On each of a robot's three main drives, this part keeps a shrunk-on gear from creeping off its 24 mm shaft. It lies in a recess of the gear, 35 mm across and 5 mm deep, whose floor stands 0.3 mm beyond the shaft's end, and it is held by one M6 screw in the shaft's centre. Neither it nor the screw may stand out beyond the gear's face; the gear has straight teeth, so the axial load is small but shakes with every reversal, and 360 are needed a year.

The recess sets the outline: a disc 34 mm across drops in with 0.5 mm of room all round. It rests on the ring of gear outside the 24 mm bore, about 4 mm wide between the chamfers, and bridges the 0.3 mm gap over the shaft's end. The screw's force therefore presses the gear toward its shoulder.

Thickness is the full 5 mm of the recess. That leaves the disc flush and gives depth for a countersunk M6 head, which is about 3.7 mm high and so leaves solid metal below it. A cap screw would stand out of the gear.

C45 bar is turned, drilled and countersunk in one chucking and then parted off. The steel resists the screw head's wedging under repeated shaking. Both rims have a 0.5 mm chamfer, so the disc enters easily and clears any radius at the recess floor.

CAD program (FreeCAD, mm):

```python
"""Pinion washer."""

import FreeCAD as App
import Part
from FreeCAD import Vector

LEAD_IN = 0.5  # chamfer on the edges of turned pieces
CLEAR = {3: 3.4, 4: 4.5, 5: 5.5, 6: 6.6, 8: 9, 10: 11, 12: 13.5}
PINION_RECESS = (35, 5)


def holes(places, diameter, depth):
    return [Part.makeCylinder(diameter / 2, depth, place - Vector(0, 0, depth)) for place in places]


def countersunk(places, size, depth):
    """Holes for ISO 10642 screws."""
    height = 1.12 * size - CLEAR[size] / 2
    heads = [Part.makeCone(CLEAR[size] / 2, 1.12 * size, height, place - Vector(0, 0, height)) for place in places]
    return holes(places, CLEAR[size], depth) + heads


washer = Part.makeCylinder((PINION_RECESS[0] - 1) / 2, PINION_RECESS[1])
washer = washer.makeChamfer(LEAD_IN, [e for e in washer.Edges if isinstance(e.Curve, Part.Circle)])
for tool in countersunk([Vector(0, 0, PINION_RECESS[1])], 6, PINION_RECESS[1]):
    washer = washer.cut(tool)

result = washer.removeSplitter()
Part.show(result)
```
